Job: carry a work table on its guide blocks, through a slot in the deck above.

Datum: centre of the four blocks' top plane; x along travel, z up.

- Blocks at (±39, ±29), each 42 x 32, with M3 threads 20 x 25 apart and 4 deep.
- A belt anchor hangs below from two M3 screws at (±11, 14.7). Peak pull is 126 N.
- Deck: underside at z = 10, top at 15, slot 36 wide along x.
- Table yoke: underside at z = 19, with a groove 20.1 wide and 1 deep along x, and M5 screws from above at x = 0 and ±40.
- Rubber stops stand 426 apart, at y = -26 and from z = 0.5 to 8. Stroke is 300, with 3 spare at each end. The rubber is 4 thick, on a steel pin.
- A post stands on the deck across the slot, from z = 15 up. With the table at the front end of its stroke, the post's face is at x = 63. The yoke is 110 long.

The table is 135 wide and carries 5 kg anywhere on it. Make 400 a year. The blocks bind if their seats are not in one plane.

I mill the saddle in one piece from 6061 plate. A separate neck would add a joint exactly where the table tries to tip. The face for the blocks is cut last, after the heavy milling has released its stress, so that all four seats share one plane.

The plate is 120 x 92 x 8 mm. Its length follows from the stops: 426 - 300 - 6 = 120. At 8 mm it passes 2 mm under the deck and meets the rubber over its height. All eighteen M3 heads are sunk, so nothing touches the deck.

The neck is 20 mm wide, fits the yoke's groove and rises to z = 20, the groove's floor. It leaves 8 mm to each side of the slot. It is as long as the yoke, 110 mm, which gives the three M5 threads a 40 mm pitch. It stops 5 mm short of the plate at each end because of the post on the deck. When the plate meets the front rubber, 3 mm past the stroke, the post's face is at x = 60: a neck of the plate's full length would already touch it, and the rubber couldn't cushion the blow. With its end at x = 55 the neck has 5 mm left, and 4 mm of rubber can't give that much. With 49 N at the table's edge, 57.5 mm outside the neck, the moment about the neck's edge is 49 x 57.5 = 2.8 N·m. Over half the neck's width that is 280 N, shared by three screws.

The part in OpenSCAD (millimetres):

```openscad
/* Saddle. */

$fn = 96;
eps = 0.01;

PITCH = 0.8;        // M5
CLEAR = 3.4;        // M3
COUNTERBORE = 6.2;  // M3
SEAT_Z = 16;
RAIL_Y = 29;
BLOCK_X = 39;
BLOCK_L = 42;
BLOCK_H = 16;
BLOCK_HOLES = [20, 25];
CARRIAGE_Z = SEAT_Z + BLOCK_H;
CARRIAGE_T = 8;
CARRIAGE_W = 92;
CARRIAGE_L = 2 * BLOCK_X + BLOCK_L;
ANCHOR_HOLES = [[-11, 14.7], [11, 14.7]];
NECK_W = 20;
NECK_L = 110;  // as the yoke; shorter than the plate, to clear the post on the deck at the front stop
NECK_TOP = 52;
NECK_HOLE_XS = [-40, 0, 40];

function grid(size, centre = [0, 0]) =
    [for (i = [-1, 1], j = [-1, 1]) centre + [i * size[0] / 2, j * size[1] / 2]];

BLOCKS = grid([2 * BLOCK_X, 2 * RAIL_Y]);
BLOCK_SCREWS = [for (block = BLOCKS) each grid(BLOCK_HOLES, block)];

// A hole down from the origin.
module drill(d, depth) {
    translate([0, 0, -depth])
        cylinder(d = d, h = depth + eps);
}

// A blind thread, drilled three pitches deeper.
module tap(size, depth) {
    drill(size, depth);
    drill(size - PITCH, depth + 3 * PITCH);
}

module counterbore(size, depth) {
    drill(CLEAR, depth);
    drill(COUNTERBORE, size + 0.2);
}

module block(l, w, h) {
    translate([-l / 2, -w / 2, 0])
        cube([l, w, h]);
}

difference() {
    union() {
        block(CARRIAGE_L, CARRIAGE_W, CARRIAGE_T);
        block(NECK_L, NECK_W, NECK_TOP - CARRIAGE_Z);
    }
    for (p = concat(BLOCK_SCREWS, ANCHOR_HOLES))
        translate([p[0], p[1], CARRIAGE_T])
            counterbore(3, CARRIAGE_T + eps);
    for (x = NECK_HOLE_XS)
        translate([x, 0, NECK_TOP - CARRIAGE_Z])
            tap(5, 11);
}
```
